This part turns a robot thumb through 100°, anticlockwise from above, and carries its base hinge. The turning axis is z.

- Motor shaft Ø4 from above, down to z −9.5, cross-drilled along y at z −7 for a Ø1.5 pin.
- Foot pin Ø3 from below, top at z −12.
- Fixed ears above z −4.5 and below −16.3.
- Fixed post at x −7.2 to −2.2, y −11.4 to −6.4, at the start of the turn.
- Hinge pin Ø4 along y at x 7.5, z −10, between fork cheeks at y ±10. The fork points along +x and tilts 45° either way; its cheeks end in a radius of 5 round the pin.
- On the hinge: at +y a pulley, bore 7.08, 5.6 wide, with a hub of Ø8.8 and rims of Ø13.4 from y 7.8 to 9.7; at −y a spring, 10.1 inside, 5.3 wide, its leg bearing at x 0.3, z −8.8.
- Sheath Ø1.8 with a Ø1 tendon, ending at x 0.7, y 8.75, thrusting 470 N upward.

Turning torque peaks at 1.2 N m, tilting at 2.4. Indoors; 300 a year.

Everything here hangs on three bores that must stay true to each other, so it is one block, milled from 7075 and anodised black.

The body is 8 mm thick and 11.2 tall, 0.3 clear of each ear. Its back corners swing at 6.6 mm from the turning axis, just inside the fixed post at 6.8. The shaft slips into a 4.02 bore and the cross pin drives it. At 1.2 N m each wall takes about 200 N on 1.5 × 2 mm, or 67 MPa, which 7075 bears easily. The foot pin and the hinge pin are pressed into bores 0.02 undersize.

A barrel along the hinge is Ø7 under the pulley, which turns on it, and Ø9 inside the spring. Its end lands stop 0.05 short of the fork's cheeks. A small post takes the spring's leg. A lug at the foot holds the sheath in a Ø1.9 socket, 1.4 deep, with a 1.3 hole for the tendon to go on to the pulley.

The part in CadQuery (millimetres):

```python
"""Thumb carrier. Turns under the motor. Its barrel carries the hinge's spring at -y and its pulley at +y."""

import cadquery as cq

TIGHT = 0.02
LEAD_IN = 0.3
THUMB_PIVOT = (7.5, -10)
CORD_HOLE = 1.3
LUG_RIM = 1.6
SOCKET = 1.9
DRUM_D = 18
DRUM_SHAFT = 4
DRUM_SHAFT_L = 9.5
DRIVE_PIN = (1.5, 8)
DRIVE_PIN_Z = -7
CARRIER_HALF = 4
CARRIER_Z = (-16, -4.8)
CARRIER_HUB = (-0.3, -11.6, 5)
BARREL_R = 3.5
BARREL_END = 9.5
BASE_PIN = 4
BASE_MANDREL, SPRING_POST, POST_REACH = 4.5, (1.2, -7.2), 6
BASE_CORD = (8.75, 6)
BASE_SOCKET = (0.7, 1.4)
BARREL_LAND = (6, 9.95)
FOOT_JOURNAL = 3  # the carrier's foot pin floats in a bush, and the motor's shaft sets its height


def reamed(body, plane, d, depth=None):
    """A reamed hole with a lead-in at its mouth."""
    return body.copyWorkplane(plane).cskHole(d, round(d + 2 * LEAD_IN, 1), 90, depth)


(u, w), (foot, top), x = THUMB_PIVOT, CARRIER_Z, BASE_SOCKET[0]

carrier = (
    cq.Workplane("XZ")
    .polyline([(0, foot), (3, foot), (u + 1.7, w - 4.1), (u, w + BASE_MANDREL), (3.8, top), (-3.4, top), (-3.4, w)])
    .close()
    .extrude(CARRIER_HALF, both=True)
)
hub = cq.Workplane("XZ").center(*CARRIER_HUB[:2]).circle(CARRIER_HUB[2]).extrude(CARRIER_HALF, both=True)
envelope = cq.Workplane(origin=(0, 0, foot)).box(2 * DRUM_D, 4 * CARRIER_HALF, top - foot, centered=(True, True, False))
carrier = carrier.union(hub).intersect(envelope)

barrel = cq.Workplane("XZ", origin=(u, 0, w)).circle(BARREL_R).extrude(BARREL_END, both=True)
land = cq.Workplane("XZ", origin=(u, 0, w)).circle(BARREL_LAND[0] / 2).extrude(BARREL_LAND[1], both=True)
mandrel = cq.Workplane("XZ", origin=(u, CARRIER_HALF, w)).circle(BASE_MANDREL).extrude(BARREL_END + CARRIER_HALF)
carrier = carrier.union(barrel).union(land).union(mandrel)

# seat of the spring's leg
seat = cq.Workplane(origin=(u + SPRING_POST[1] - 2.2, -POST_REACH, w + SPRING_POST[0] - 3)).box(2.2, POST_REACH, 3, centered=False)
# the stop of the base tendon's sheath
stop = cq.Workplane(origin=(x - 2.4, 0, foot)).box(4.1, BASE_CORD[0] - 1.15, 3.6, centered=False)
lug = (
    cq.Workplane("XZ")
    .polyline([(x - 2.4, foot), (x + 1.7, foot), (x + 1.7, foot + 1.2), (x + 0.6, foot + 2.8), (x - 2.4, foot + 2.8)])
    .close()
    .extrude(-BASE_CORD[0] - LUG_RIM)
)
carrier = carrier.union(seat).union(stop).union(lug)

carrier = reamed(carrier, cq.Workplane("ZX", origin=(u, BARREL_LAND[1], w)), BASE_PIN - TIGHT)
carrier = reamed(carrier, cq.Workplane("XY", origin=(0, 0, top)), DRUM_SHAFT + TIGHT, DRUM_SHAFT_L + top + 1.3)
carrier = (
    carrier
    .copyWorkplane(cq.Workplane("XY", origin=(0, 0, top)))
    .hole(FOOT_JOURNAL - TIGHT)
    .copyWorkplane(cq.Workplane("XZ", origin=(0, -CARRIER_HALF, DRIVE_PIN_Z)))
    .hole(DRIVE_PIN[0], 2 * CARRIER_HALF)
    # a tendon's way out of its sheath
    .copyWorkplane(cq.Workplane("YX", origin=(x, BASE_CORD[0], foot)))
    .cboreHole(CORD_HOLE, SOCKET, BASE_SOCKET[1], 3)
)

result = carrier
```
